- Carries the stepper of a small syringe pump and keeps it in line with the lead screw. Heights are from the table.
- Motor on the rear face: NEMA 17, 42.3 mm square, 0.3 kg, axis at height 41.5, pilot 22 x 2 mm, four M3 threads on a 31 mm square.
- Two 6 mm guide rods come in from the front at ±20, height 38. They line the plate up during assembly and end 2.5 mm short of the motor, free to slide.
- Four M3 posts meet the front face at ±26, heights 24 and 64. Their screws come from the motor's side, with heads 6.9 mm across.
- Load: 0.16 N m of motor torque and the motor's weight. The screw's thrust doesn't reach this plate.
- The drive should stay visible; 300 needed yearly.

This plate is about position more than strength, and it should be see-through. I cut it from 9.5 mm clear acrylic by laser, 60 mm wide and from 20 to 68 mm above the table, so it hangs on its posts and the table can't push it out of line.

Three bores set the alignment and are machined after the laser: 22.05 mm for the motor's pilot and two of 6.03 mm for the rods. Each has a lead-in on the side where its mate enters, the pilot's at the rear and the rods' at the front. The rods lie 7 mm deep, enough to line the plate up before its screws are tightened.

All M3 holes are 3.4 mm, so the screws clamp and don't locate. The post screws' heads pass the motor's side by 1.4 mm. Four further 3.4 mm holes near the rods are unused.

The part in CadQuery (millimetres):

```python
"""Motor plate, lying on its front face: y is the height above the table, and z runs from the front face (z = 0) to the motor's."""

import cadquery as cq

WIDTH = 60
THICK = 9.5
PLATE_TOP = 68
CORNER_R = 4
AXIS_Z = 41.5
MOTOR_PLATE_FOOT = 20
LEAD_IN = 0.4
M3_CLEAR = 3.4
ROD_X = 20
ROD_Z = 38
ROD_SEAT = 6.03
BAY_X, BAY_LOW, BAY_HIGH = 26, 24, 64
NOSE_OFFSET = 7
MOTOR_HOLES = 31
PILOT_SEAT = 22.05
SIDES = (-1, 1)
AXIS_AT = (0, AXIS_Z)
ROD_AT = [(s * ROD_X, ROD_Z) for s in SIDES]
BAY_AT = [(s * BAY_X, z) for z in (BAY_LOW, BAY_HIGH) for s in SIDES]
NOSE_AT = [(x, z + s * NOSE_OFFSET) for s in SIDES for x, z in ROD_AT]
MOTOR_SQUARE = [(a * MOTOR_HOLES / 2, b * MOTOR_HOLES / 2) for b in SIDES for a in SIDES]
MOTOR_AT = [(x, AXIS_Z + y) for x, y in MOTOR_SQUARE]

plate = (
    cq.Workplane("XY")
    .moveTo(0, (MOTOR_PLATE_FOOT + PLATE_TOP) / 2)
    .rect(WIDTH, PLATE_TOP - MOTOR_PLATE_FOOT)
    .extrude(THICK)
    .edges("|Z")
    .fillet(CORNER_R)
)

plate = (
    plate.faces(">Z")
    .workplane(origin=(0, 0, 0))
    .pushPoints([AXIS_AT])
    .hole(PILOT_SEAT)  # NEMA 17 pilot
    .faces(">Z")
    .workplane(origin=(0, 0, 0))
    .pushPoints(BAY_AT + MOTOR_AT + NOSE_AT)
    .hole(M3_CLEAR)
    .faces(">Z")
    .workplane(origin=(0, 0, 0))
    .pushPoints(ROD_AT)
    .hole(ROD_SEAT)
)

# Lead-ins: the pilot's on the motor's face, the rods' on the front face
plate = plate.faces(">Z").edges(cq.selectors.RadiusNthSelector(-1)).chamfer(LEAD_IN)
plate = plate.faces("<Z").edges(cq.selectors.RadiusNthSelector(1)).chamfer(LEAD_IN)

result = plate
```
